Cover for the motor and the coiled leads on top of a wafer robot's wrist. It turns with the hand and passes near people and wafers.

Heights from the hub's top face:
- The hub has a spigot 51.94 mm across and 8 mm high to locate the cover. Nothing may fasten from above or below.
- Motor: 43 mm across, up to 69 mm.
- A vacuum tube, 3.2 mm thick, rises 23.75 mm from the axis, up to about 81 mm.
- Above the motor, harness and tube form a coil that winds and unwinds as the hand turns. It opens to 48 mm across and reaches 108.5 mm.
- It must come off for service without disturbing the leads.
- It carries no load, but it rides at the end of a long arm, so every gram counts.
- Clean room air; 150 a year.

A closed cup turned from aluminium has no seam to hold dust. The outside is finished while the bar is still solid, and then it is bored out, because the wall ends up only 1.5 mm thick.

The tube's outer side is at 25.35 mm radius, so the bore is 52 mm up to a height of 98 mm, which leaves 0.65 mm. Above that it is 50 mm, 1 mm clear of the open coil on each side. The roof's inner face is at 109 mm, just over the coil, and the can ends at 112 mm.

The foot has a collar 60 mm across and 13 mm high. There the wall is 4 mm, which gives two M3 set screws enough thread to grip the spigot from the side. They stand 90 degrees apart, so both push the can against the same side of the spigot. With them eased, it lifts straight off over the leads.

The outer top edge is rounded 1.5 mm.

CAD program (CadQuery, mm):

```python
"""Motor can."""

import cadquery as cq

EDGE_R = 1.5
CAN_D, CAN_IN, CAN_H, COLLAR_D, COLLAR_H, CAN_SCREWS = 55, 52, 112, 60, 13, (60, 150)
SPIGOT_H = 8

can = (
    cq.Workplane("XZ")
    .moveTo(CAN_IN / 2 + 0.5, 0)
    .lineTo(COLLAR_D / 2 - 0.3, 0)
    .lineTo(COLLAR_D / 2, 0.3)
    .lineTo(COLLAR_D / 2, COLLAR_H - EDGE_R)
    .tangentArcPoint((COLLAR_D / 2 - EDGE_R, COLLAR_H), relative=False)
    .lineTo(CAN_D / 2, COLLAR_H)
    .lineTo(CAN_D / 2, CAN_H - EDGE_R)
    .tangentArcPoint((CAN_D / 2 - EDGE_R, CAN_H), relative=False)
    .lineTo(0, CAN_H)
    .lineTo(0, CAN_H - 3)
    .lineTo(50 / 2, CAN_H - 3)
    .lineTo(50 / 2, 98)
    .lineTo(CAN_IN / 2, 98)
    .lineTo(CAN_IN / 2, 0.5)
    .close()
    .revolve(360, (0, 0), (0, 1))
)

side_hole = cq.Workplane("YZ", origin=(COLLAR_D / 2 - 5, 0, SPIGOT_H / 2)).circle(3 / 2).extrude(5 + 1)
for angle in CAN_SCREWS:
    can = can.cut(side_hole.rotate((0, 0, 0), (0, 0, 1), angle))

result = can
```
